Two AAA cells stand side by side in a toy, one plus end down and one minus end down, and this part joins them electrically at the bottom of their bay. Take the point midway between the cells' axes, on the bay's end wall, as datum: the axes lie 6 mm either side, the bay is 23 mm wide, and its floor is 5.3 mm behind the axes and 1.5 mm thick. Lips on the side walls leave a 0.6 mm slot against the end wall. Behind each axis the floor has an opening 3 mm wide and 1 mm deep along the cell, starting at the end wall. Over the last 0.4 mm of the floor's thickness, at its back, the opening also runs on 0.4 mm past the end wall's face, which leaves room for a bend. The minus end is met by a coil spring, 5 mm inside diameter, that is soldered to this part and presses with about 4 N. Current is 0.4 A running and 1.1 A at stall, in damp air. The toy sells 100,000 a year.

Stamped brass strip, nickel plated against damp, suits a flat conductor in this quantity. At 0.4 mm thick it slides into the 0.6 mm slot, and the end wall backs it, so the spring's 4 N doesn't bend it. The plate is 22.6 mm wide, leaving 0.2 mm at each side under the lips.

Each cell gets a dimple 0.8 mm high. Its foot is 5 mm across, so one dimple centres the spring, while the other reaches up to the plus pole. Both are the same, so one size of punch forms them.

Two lugs, 2.6 mm wide, pass through the floor and are folded over behind it with a 0.4 mm inside radius. They hold the contact without glue or a screw. Nothing is soldered to them, so they are short and have no hole.

The part in OpenSCAD (millimetres):

```openscad
// Bridge contact.

$fn = 96;

WALL = 1.5;
CELL_X = 6;
CELL_Y = -10.3;
BAY_FLOOR = -5;
CONTACT_T = 0.4;
CONTACT_W = 10.6;
CONTACT_H = 10.4;
DIMPLE_D = 3.4;
DIMPLE_H = 0.8;
// lugs pass the bay's floor and are folded over behind it
LUG_W = 2.6;
LUG_BEND_R = 0.4;
BRIDGE_FOLD = 2.5;

FLOOR_BACK = BAY_FLOOR + WALL - CELL_Y;  // from the cells' axes

xs = [-CELL_X, CELL_X];
low = xs[0] - CONTACT_W / 2;
high = xs[1] + CONTACT_W / 2;
edge = BAY_FLOOR - CELL_Y;
bend = FLOOR_BACK - LUG_BEND_R;
eps = 0.01;

function arc(r, from, to, steps = 24) =
    [for (i = [0:steps]) let (a = from + (to - from) * i / steps)
        [bend + r * cos(a), -LUG_BEND_R + r * sin(a)]];

// The flat plate, with its lugs up to the bend
module contact_outline() {
    offset(r = -0.2) offset(delta = 0.2) {
        hull() {
            for (x = [low + 1, high - 1])
                translate([x, edge - CONTACT_H + 1]) circle(1);
            for (x = [low + 0.6, high - 0.6])
                translate([x, edge - 0.6]) circle(0.6);
        }
        for (x = xs)
            translate([x - LUG_W / 2, edge - 1]) square([LUG_W, bend - edge + 1]);
    }
}

// The folded lug from the side, as (y, z)
module lug_side() {
    polygon(concat(
        [[edge, 0], [edge, CONTACT_T]],
        arc(LUG_BEND_R + CONTACT_T, 90, 0),
        [[FLOOR_BACK + CONTACT_T, -BRIDGE_FOLD], [FLOOR_BACK, -BRIDGE_FOLD]],
        arc(LUG_BEND_R, 0, 90)
    ));
}

// The folded lug from behind, as (x, z), with its rounded end
module lug_front() {
    hull() {
        for (x = [-1, 1])
            translate([x * (LUG_W / 2 - 0.6), -BRIDGE_FOLD + 0.6]) circle(0.6);
        translate([-LUG_W / 2, -LUG_BEND_R])
            square([LUG_W, LUG_BEND_R + CONTACT_T + eps]);
    }
}

module lug() {
    intersection() {
        rotate([90, 0, 90])
            linear_extrude(LUG_W + 2 * eps, center = true) lug_side();
        translate([0, FLOOR_BACK + CONTACT_T + eps, 0]) rotate([90, 0, 0])
            linear_extrude(FLOOR_BACK + CONTACT_T - edge + 2 * eps) lug_front();
    }
}

module dimple() {
    translate([0, 0, -eps])
        cylinder(h = DIMPLE_H + eps, r1 = DIMPLE_D / 2 + DIMPLE_H + eps, r2 = DIMPLE_D / 2);
}

// A contact with a dimple at each cell, which meets a plus pole or centres a spring
module bridge_contact() {
    difference() {
        union() {
            linear_extrude(CONTACT_T) contact_outline();
            for (x = xs) {
                translate([x, 0, 0]) lug();
                translate([x, 0, CONTACT_T]) dimple();
            }
        }
        for (x = xs)
            translate([x, 0, 0]) dimple();
    }
}

bridge_contact();
```
